Needed at 100,000 a year: the middle gear of a splashed toy drive, which turns the motion through a right angle and slows it four to one, then hands it on at 5.33 to one. It runs on a fixed 1.5 mm pin between cheeks about 11.7 mm apart. With x along the pin from the motor's axis, which crosses it at right angles, an acetal motor pinion (9 teeth, module 0.5, shifted 0.3, teeth thinned 0.06 mm, tip radius 2.8) stands 8 to 12 mm below the pin, and an acetal gear of 48 teeth (module 0.5, shifted −0.3, teeth thinned 0.12 mm to give all the backlash of that mesh), tip radius 12.4, lies 14.25 mm aft between x 1.5 and 4.5, with a hub 4.6 mm across. The input is 0.9 mN·m at stall.

The two ratios give 36 crown teeth and a pinion of 9, moulded as one piece so that no joint between them can slip. At stall, with a quarter lost to friction, the small pinion carries 0.9 × 4 × 0.75 / 2.25 = 1.2 N.

Both neighbours are acetal, so this gear is nylon: the unlike pair wears less. Nylon swells when wet, so the gear is 11.2 mm long and has about 0.5 mm to spare between the cheeks. Only half of that is end play: the crown can move about 0.1 mm toward the motor's axis before its teeth bind on the motor pinion, and 0.15 mm away from it to the cheek, where the pinion's thrust holds it as it runs. The bore is 1.7 mm on the 1.5 mm pin.

The crown's teeth lie between radii 8.8 and 10 mm, where the motor pinion passes. Their shape changes along the radius to follow the pinion's rolling. The disc behind them is 1.2 mm thick and 10.3 mm in radius, and clears the next gear's hub by 1.6 mm.

The pinion is 4.2 mm long against a 3 mm face, so end play never uncovers the mesh. Both rows of teeth draw along the pin's axis from one mould half.

The part in build123d (millimetres):

```python
"""Crown gear. Axis z, which is the brief's x; origin where the motor's axis crosses it."""

from math import acos, cos, pi, radians, sin, tan
from build123d import *

WALL = 1.2
ROUND_DRAFT = 1
PLAY = 0.2  # running fits, on the diameter
SIDES = (1, -1)  # the two flanks of a tooth
MODULE, PRESSURE_ANGLE, BACKLASH, SHIFT = 0.5, 20, 0.06, 0.3
PINION_TEETH = 9
CROWN_TEETH = 36
CROWN_PINION_TIP_R = 2.9
CROWN_RADII, CROWN_TIP, CROWN_ROOT = (8.8, 9.4, 10), 2, 2.95  # tip and root from the motor's axis
CROWN_PINION_L = 4.2
GEAR_X = 3
GEAR_HUB_L = 11.4
CROWN_SWELL = 0.2  # more room between the cheeks, for nylon that gets wet
PIN_D = 1.5


def level(z, way=1):
    """A sketch plane at height z that looks up or down; x runs the same way on both."""
    return Plane((0, 0, z), x_dir=(1, 0, 0), z_dir=(0, 0, way))


def boss(at, d, z, draft=ROUND_DRAFT, mode=Mode.ADD):
    """A drafted round: diameter d at z[0], narrower at z[1]."""
    height, base = abs(z[1] - z[0]), (Align.CENTER, Align.CENTER, Align.MIN)
    with Locations(Plane((*at, z[0]), x_dir=(1, 0, 0), z_dir=(0, 0, z[1] - z[0]))):
        if draft:
            Cone(d / 2, d / 2 - height * tan(radians(draft)), height, align=base, mode=mode)
        else:
            Cylinder(d / 2, height, align=base, mode=mode)


def about(middle, size):
    return middle - size / 2, middle + size / 2


def half_tooth(teeth, shift, r, thinner=BACKLASH):
    """Half the angle of an involute tooth at radius r."""
    alpha, pitch_r = radians(PRESSURE_ANGLE), MODULE * teeth / 2
    there = acos(min(pitch_r * cos(alpha) / r, 1))
    return (MODULE * (pi / 2 + 2 * shift * tan(alpha)) - thinner) / (2 * pitch_r) + tan(alpha) - alpha - tan(there) + there


def spur(teeth, shift, tip_r, thinner=BACKLASH):
    """The outline of an involute gear with a tooth on +x."""
    root_r = MODULE * (teeth / 2 - 1.25 + shift)
    start_r = max(root_r, MODULE * teeth / 2 * cos(radians(PRESSURE_ANGLE)))
    radii = [start_r + (tip_r - start_r) * k / 3 for k in range(4)]
    polar = lambda r, angle: (r * cos(angle), r * sin(angle))
    flanks = [[polar(r, side * half_tooth(teeth, shift, r, thinner)) for r in radii] for side in SIDES]
    feet = [polar(root_r - 0.2, side * half_tooth(teeth, shift, start_r, thinner)) for side in SIDES]
    with BuildSketch() as tooth:
        with BuildLine():
            for flank in flanks:
                Spline(flank)
            ThreePointArc(flanks[0][-1], (tip_r, 0), flanks[1][-1])
            Polyline(flanks[0][0], *feet, flanks[1][0])
        make_face()
    with BuildSketch() as gear:
        Circle(root_r)
        with PolarLocations(0, teeth):
            add(tooth.sketch)
    return gear.sketch


def crown_tooth():
    """At each radius the tooth is the rack that the motor pinion rolls on there."""
    sections = []
    for r in CROWN_RADII:
        rolling_r = r * PINION_TEETH / CROWN_TEETH
        slope = tan(acos(MODULE * PINION_TEETH / 2 * cos(radians(PRESSURE_ANGLE)) / rolling_r))
        half = rolling_r * (pi / PINION_TEETH - half_tooth(PINION_TEETH, SHIFT, rolling_r)) - BACKLASH
        tip, root = (half + (h - rolling_r) * slope for h in (CROWN_TIP, CROWN_ROOT))
        with BuildSketch(Plane.YZ.offset(r)) as section:
            Polygon((-root, -CROWN_ROOT), (root, -CROWN_ROOT), (tip, -CROWN_TIP), (-tip, -CROWN_TIP), align=None)
        sections.append(section.sketch)
    with BuildPart() as tooth:
        loft(sections, ruled=True)
    return tooth.part


ends, teeth = (-GEAR_HUB_L / 2, GEAR_HUB_L / 2 - CROWN_SWELL), about(GEAR_X, CROWN_PINION_L)
with BuildPart() as crown:
    boss((0, 0), 2 * CROWN_RADII[-1] + 0.6, (-CROWN_ROOT, -CROWN_ROOT - WALL))
    boss((0, 0), 4, (-CROWN_ROOT - WALL, ends[0]))
    with PolarLocations(0, CROWN_TEETH, start_angle=180 / CROWN_TEETH):
        add(crown_tooth())
    boss((0, 0), 2 * CROWN_PINION_TIP_R + 0.3, (-CROWN_ROOT, teeth[0]))
    extrude(level(teeth[0]) * spur(PINION_TEETH, SHIFT, CROWN_PINION_TIP_R, thinner=0), amount=CROWN_PINION_L, dir=(0, 0, 1))
    boss((0, 0), 3.5, (teeth[1], ends[1]))
    boss((0, 0), PIN_D + PLAY, ends, draft=0, mode=Mode.SUBTRACT)

result = crown.part
```
